One half of a two-part joint between a drone's leg and the rail that carries its cargo. The joint splits on the plane that holds both tubes' axes; the other half is designed already.

Datum: the point where the axes meet. The leg is 22.2 mm across and runs through. The rail is 15.9 mm across, leaves level toward the inside at 69° to the upward leg, and starts 16 mm from the datum. A 3.4 mm hole crosses the rail at 24 mm, square to the split. On the leg's outer side, the other half has bosses for two 2.9 mm plastic screws, 16.5 mm out and 5 mm above and below the datum. The cargo plate begins 32 mm along the rail, and beside the rail it comes within 13 mm of the split.

With the load set forward, full thrust puts about 100 N down on this end of the rail. Outdoors, 2,400 a year.

Two round seats meeting at 69° would be slow to machine, but they mould easily when the joint splits through both axes. At 2,400 a year I choose nylon with 30% glass.

Each seat is half a pipe with 2.6 mm of wall. The leg's is 26 mm long, and the rail's ends 31 mm from the datum, just short of the cargo plate. The face stands 0.3 mm back from the split, so the screws close on the tubes before the halves can touch.

Outside the leg, an ear 2.9 mm thick has two 3.4 mm holes, through which the 2.9 mm screws pass to bite in the other half. On the rail side, a boss 12 mm high takes an M3 bolt through rail and both halves, so the rail can't pull out. Along the leg the joint holds by grip alone, and 100 N needs a slip test. The ends have draft to leave the mould.

The model, in build123d:

```python
"""Rail tee right. The datum is the origin; the leg runs up along +y, and the split is z = 0."""

import math
from build123d import *

INCH = 25.4
CLEAR = {3: 3.4, 4: 4.5, 5: 5.5}
DRAFT = 0.6
LEG_D = 7 / 8 * INCH
SPLAY = 21
TEE_WALL = 2.6
TEE_EAR = 3.2
TEE_GAP = 0.3
TEE_PILOT = 2.1
TEE_GRIP = 7
RAIL_D = 5 / 8 * INCH
RAIL_SOCKET = 31
RAIL_BOLT = 24
BAND_H = 13
RAIL_TEE_SCREWS = [(16.5, -5), (16.5, 5)]


def tan(angle):
    return math.tan(math.radians(angle))


def polar(r, angle):
    return r * math.cos(math.radians(angle)), r * math.sin(math.radians(angle))


def rod(d, start, end):
    start, end = Vector(start), Vector(end)
    return Solid.make_cylinder(d / 2, (end - start).length, Plane(start, z_dir=end - start))


def slab(x, y, z):
    """A block between pairs of limits."""
    return Solid.make_box(x[1] - x[0], y[1] - y[0], z[1] - z[0], Plane((x[0], y[0], z[0])))


def post(at, d, z_from, z_to, draft):
    """A boss or core pin, d across at z_from and narrowing toward z_to."""
    height = abs(z_to - z_from)
    return Solid.make_cone(d / 2, d / 2 - height * tan(draft), height, Plane((*at, z_from), z_dir=(0, 0, z_to - z_from)))


def prism(outline, plane, low, high):
    """A polygon on the plane, run from low to high along its normal."""
    with BuildPart() as part:
        with BuildSketch(plane.offset(low)):
            Polygon(*outline, align=None)
        extrude(amount=high - low, dir=plane.z_dir)
    return part.part


def pad(size, radius, at, z_from, z_to, draft):
    """A round-cornered lug that narrows from z_from toward z_to."""
    shrink = abs(z_to - z_from) * tan(draft)
    with BuildPart() as part:
        for z, less in ((z_from, 0), (z_to, shrink)):
            with BuildSketch(Plane((*at, z))):
                RectangleRounded(size[0] - 2 * less, size[1] - 2 * less, radius - less)
        loft()
    return part.part


def half_pipe(d, start, end, angle):
    """Half a cylinder above z = 0 along a line at that angle from +x, its ends drafted."""
    lean = d * tan(1)
    with BuildPart() as pipe:
        add(rod(d, (start - 1, 0, 0), (end + 1, 0, 0)))
        add(prism([(start, 0), (end, 0), (end - lean, d), (start + lean, d)], Plane.XZ, -d, d), mode=Mode.INTERSECT)
    return pipe.part.rotate(Axis.Z, angle)


def tee_holes(places, height, d):
    return [post(at, d + 2 * height * tan(DRAFT), 0, height, DRAFT) for at in places]


RAIL_BOSS = RAIL_D / 2 + TEE_WALL + 1.5


def rail_tee_cores(hand):
    """The seats of leg and rail, and the screw holes."""
    angle, screws = 180 + hand * SPLAY, (TEE_GRIP, TEE_PILOT) if hand > 0 else (TEE_EAR, CLEAR[3])
    return [rod(LEG_D, (0, -60, 0), (0, 60, 0)), rod(RAIL_D, (0, 0, 0), (*polar(3 * RAIL_SOCKET, angle), 0)), *tee_holes(RAIL_TEE_SCREWS, *screws), *tee_holes([polar(RAIL_BOLT, angle)], RAIL_BOSS, CLEAR[3])]


hand = -1

angle = 180 + hand * SPLAY
bolt, cores = polar(RAIL_BOLT, angle), rail_tee_cores(hand)
with BuildPart() as tee:
    add([half_pipe(LEG_D + 2 * TEE_WALL, -BAND_H, BAND_H, 90), half_pipe(RAIL_D + 2 * TEE_WALL, 4, RAIL_SOCKET, angle)])
    add([pad((12, 18), 4, (RAIL_TEE_SCREWS[0][0] - 2, 0), 0, TEE_EAR, 1), post(bolt, 7.6, 0, RAIL_BOSS, 1)])
    if hand > 0:
        add([post(at, 6.8, 0, TEE_GRIP, 1) for at in RAIL_TEE_SCREWS])
    add(cores, mode=Mode.SUBTRACT)
    add(slab((-50, 30), (-40, 40), (-1, TEE_GAP)), mode=Mode.SUBTRACT)

result = tee.part
```
